A lithium pouch cell hangs under our robot's circuit board, and pupils must not reach it or its connector. Please design the cover, 10,000 a year.

Datum: the board's underside at mid-axle, with y positive to the rear. The board is 1.6 mm thick.

- Cell: 48 × 30 × 7 mm, centred at y = −28, top 1.4 mm down against foam.
- Connector with plug: 12.7 mm wide, y = −1.6 to 16.5, 6.2 mm deep, fuses beside it.
- Sharp header pins: y = −9.6, x = −2 to 18.5, 1.4 mm down. Cell and pins must stay apart. Three leads pass between.
- Motor sockets: from x = ±11.2, y = 5 to 10.
- Motor clamps: from x = ±25 within y = ±7.7, from x = ±26.6 out to y = ±12.7.
- Motors, with their solder tags: from x = ±20.5 within y = ±6.
- Screw holes, 2.2 mm: (±19, −48.6) and (10, 16.7), for 2 × 8 mm thread-forming screws from above.
- Locating holes, 2 mm: (±14.7, −50).

Stay within 12 mm of the board for floor clearance.

The cover is a T-shaped tub, since the room is wide round the cell and narrow between the motor sockets. The wide part is 51.6 mm across. The neck is 21.4 mm across, which leaves about 0.5 mm to each socket, and it runs back over the connector and fuses.

ABS, injection moulded with 1.2 mm walls, gives a tough shell that opens from the mould in one direction. The tub is 9.6 mm deep: 1.4 mm for the squeezed foam, 7 mm for the cell and 1.2 mm of floor. The cell has 0.6 mm of play at its sides.

A fence 32 mm long and 3.5 mm high stops the cell sliding back under the header pins. The leads lie in the 3.2 mm between the fence and the tub's shoulder. The sharp header pins stand over this gap, and nothing in the tub holds the leads down, so a bare pin could wear through to a live lead. Tape on the tub's floor wouldn't prevent that: the plug goes in before the tub is closed, so the leads need slack, which can rise beside the tape. I therefore ask the board's designer to cover the row of pins with a bead of neutral-cure silicone, 23 mm long, 2.4 mm wide and 2.4 mm deep, with its middle at y = −10, cured before the plug goes in. It covers the tips by 1 mm and the pins' rear faces by 0.5 mm. Its rear edge, at y = −8.8, clears the shoulder's wall by 0.6 mm. It also clears the plug by 0.2 mm: to enter or leave its socket, the plug must come 7 mm forward, to y = −8.6, with its leads bent down under the bead. There are 6 mm from the floor to the bead, and the three leads (1.4, 1 and 1.4 mm thick) take 3.8 mm even one over the other, which leaves 2.2 mm.

Two front lugs carry bosses and 1.85 mm pegs. The third boss stands in the neck's rear corner, and the inside goes round it. The screws form their own threads in 1.6 mm pilots.

CAD program (FreeCAD, mm):

```python
"""Battery cover. Origin on the board's underside, over the middle of the axle."""

import math

import FreeCAD as App
import Part
from FreeCAD import Vector

SIDES = (1, -1)  # left, right
DRAFT = 1
RIB_DRAFT = 0.6  # on ribs, seats and deep walls
M2_HOLE = 2.2  # clearance for M2
BOSS_D = 4.8
BOSS_L = 7
PILOT_D = 1.6
PEG_HOLE, PEG_PLAY, PEG_H = 2, 0.15, 1.3  # pegs locate the mouldings in the board
CELL_L = 48
CELL_W = 30
CELL_T = 7
CELL_Y = -28
CELL_PLAY = 0.6
PAD_T = 2
PAD_SQUEEZE = 0.6
CELL_DROP = PAD_T - PAD_SQUEEZE
COVER_WALL, COVER_R, COVER_FLOOR_R = 1.2, 3.5, 2
COVER_W, COVER_H = CELL_L + 2 * (CELL_PLAY + COVER_WALL), CELL_DROP + CELL_T + COVER_WALL
COVER_FRONT, COVER_SHOULDER = CELL_Y - CELL_W / 2 - CELL_PLAY - COVER_WALL, -7  # the leads lie between the cell and the shoulder, under the silicone bead on the header's pins
COVER_NECK_W, COVER_REAR = 21.4, 19.2  # the neck runs back between the motors, over the port and the fuses
FENCE_L, FENCE_T, FENCE_H = 32, 1, 3.5  # keeps the cell off the long header's pins
LUG_X, LUG_W, LUG_L = 17.5, 9.4, 7.2
COVER_FRONT_HOLES, COVER_REAR_HOLE = [(side * 19, -48.6) for side in SIDES], (10, 16.7)
COVER_HOLES, COVER_PEGS = [*COVER_FRONT_HOLES, COVER_REAR_HOLE], [(side * 14.7, -50) for side in SIDES]

DOWN = Vector(0, 0, -1)


def draft_inset(length, draft=DRAFT):
    """How far a drafted wall moves over a length."""
    return length * math.tan(math.radians(draft))


def outline(corners, inset=0.0, z=0.0):
    """A wire round right-angled corners (x, y, radius), anticlockwise, moved in by inset."""
    points = [Vector(x, y, z) for x, y, _ in corners]
    bends = []
    for i, (_, _, radius) in enumerate(corners):
        before = (points[i] - points[i - 1]).normalize()
        after = (points[(i + 1) % len(points)] - points[i]).normalize()
        turn = before.cross(after).z  # 1 at an outer corner, -1 at an inner one
        corner = points[i] + (after - before) * (inset * turn)
        r = radius - inset * turn if radius else 0
        middle = corner + (after - before) * (r * (1 - math.sqrt(0.5)))
        bends.append((corner - before * r, middle, corner + after * r, r))
    edges = []
    for i, (start, middle, end, r) in enumerate(bends):
        edges.append(Part.LineSegment(bends[i - 1][2], start).toShape())
        if r:
            edges.append(Part.Arc(start, middle, end).toShape())
    return Part.Wire(edges)


def drafted(corners, depth):
    """A solid down from z = 0 that narrows with the draft."""
    return Part.makeLoft([outline(corners), outline(corners, draft_inset(depth), -depth)], True, True)


def rectangle(x0, y0, x1, y1, radius=0):
    """The corners of a rectangle."""
    return [(x0, y0, radius), (x1, y0, radius), (x1, y1, radius), (x0, y1, radius)]


def boss_shape(x, y, length):
    """A drafted round boss, down from z = 0."""
    return Part.makeCone(BOSS_D / 2, BOSS_D / 2 - draft_inset(length), length, Vector(x, y, 0), DOWN)


def slot(length, width, z):
    """A slot's wire, centred on the z axis."""
    r = width / 2
    x = length / 2 - r
    return Part.Wire([
        Part.LineSegment(Vector(-x, -r, z), Vector(x, -r, z)).toShape(),
        Part.Arc(Vector(x, -r, z), Vector(x + r, 0, z), Vector(x, r, z)).toShape(),
        Part.LineSegment(Vector(x, r, z), Vector(-x, r, z)).toShape(),
        Part.Arc(Vector(-x, r, z), Vector(-x - r, 0, z), Vector(-x, -r, z)).toShape(),
    ])


def peg_shape():
    """A peg with a lead-in; it stands on z = 0 and ends inside the board."""
    peg = Part.makeCylinder((PEG_HOLE - PEG_PLAY) / 2, PEG_H)
    return peg.makeChamfer(0.3, [e for e in peg.Edges if e.CenterOfMass.z > PEG_H - 0.01])


def pilot_shape(length):
    """The cored hole for a thread-forming screw, down from z = 0, with a lead-in."""
    pilot = Part.makeCylinder(PILOT_D / 2, length, Vector(0, 0, 0), DOWN)
    return pilot.fuse(Part.makeCone(M2_HOLE / 2, PILOT_D / 2, 0.6, Vector(0, 0, 0), DOWN)).removeSplitter()


def cover_shape(wall=0.0):
    """The battery cover's outside, down from the board's underside; with wall, the room in it."""
    half, neck = COVER_W / 2 - wall, COVER_NECK_W / 2 - wall
    side = [
        (half, COVER_FRONT + wall, COVER_R - wall),
        (half, COVER_SHOULDER - wall, COVER_R - wall),
        (neck, COVER_SHOULDER - wall, 1 + wall),
        (neck, COVER_REAR - wall, COVER_R - wall),
    ]
    tub = drafted([*side, *[(-x, y, r) for x, y, r in reversed(side)]], COVER_H - wall)
    floor_edges = [e for e in tub.Edges if e.CenterOfMass.z < wall - COVER_H + 0.01]
    tub = tub.makeFillet(COVER_FLOOR_R - wall, floor_edges)
    if wall:  # the room goes round the rear boss
        r = BOSS_D / 2 - 0.2
        tub = tub.cut(Part.makeCone(r, r + draft_inset(COVER_H), COVER_H, Vector(*COVER_REAR_HOLE, 0), DOWN))
    return tub


outside, room, peg = cover_shape(), cover_shape(COVER_WALL), peg_shape()
pilot = pilot_shape(BOSS_L)
wall_y = COVER_FRONT + COVER_WALL / 2

# two lugs in front, each with a screw boss that a rib ties to the wall, and a peg
parts = []
for side in SIDES:
    x = side * LUG_X
    parts.append(drafted(rectangle(x - LUG_W / 2, COVER_FRONT - LUG_L, x + LUG_W / 2, COVER_FRONT + LUG_L, 2), COVER_WALL))
rib_t = COVER_WALL + 0.2
for x, y in COVER_FRONT_HOLES:
    parts.append(boss_shape(x, y, BOSS_L))
    parts.append(drafted(rectangle(x - rib_t / 2, y, x + rib_t / 2, wall_y), BOSS_L))
for x, y in COVER_PEGS:
    parts.append(peg.translated(Vector(x, y, 0)))
# the rear boss stands in the neck's corner
parts.append(boss_shape(*COVER_REAR_HOLE, COVER_H))
cover = outside.multiFuse(parts).removeSplitter()
cover = cover.cut(room)

# inside: the fence behind the cell
inset = draft_inset(FENCE_H, RIB_DRAFT)
fence = Part.makeLoft([slot(FENCE_L, FENCE_T, 0), slot(FENCE_L - 2 * inset, FENCE_T - 2 * inset, FENCE_H)], True, True)
fence = fence.translated(Vector(0, CELL_Y + CELL_W / 2 + CELL_PLAY + FENCE_T / 2, COVER_WALL - COVER_H))
cover = cover.fuse(fence).removeSplitter()
for x, y in COVER_HOLES:
    cover = cover.cut(pilot.translated(Vector(x, y, 0)))

result = cover.removeSplitter()
Part.show(result)
```
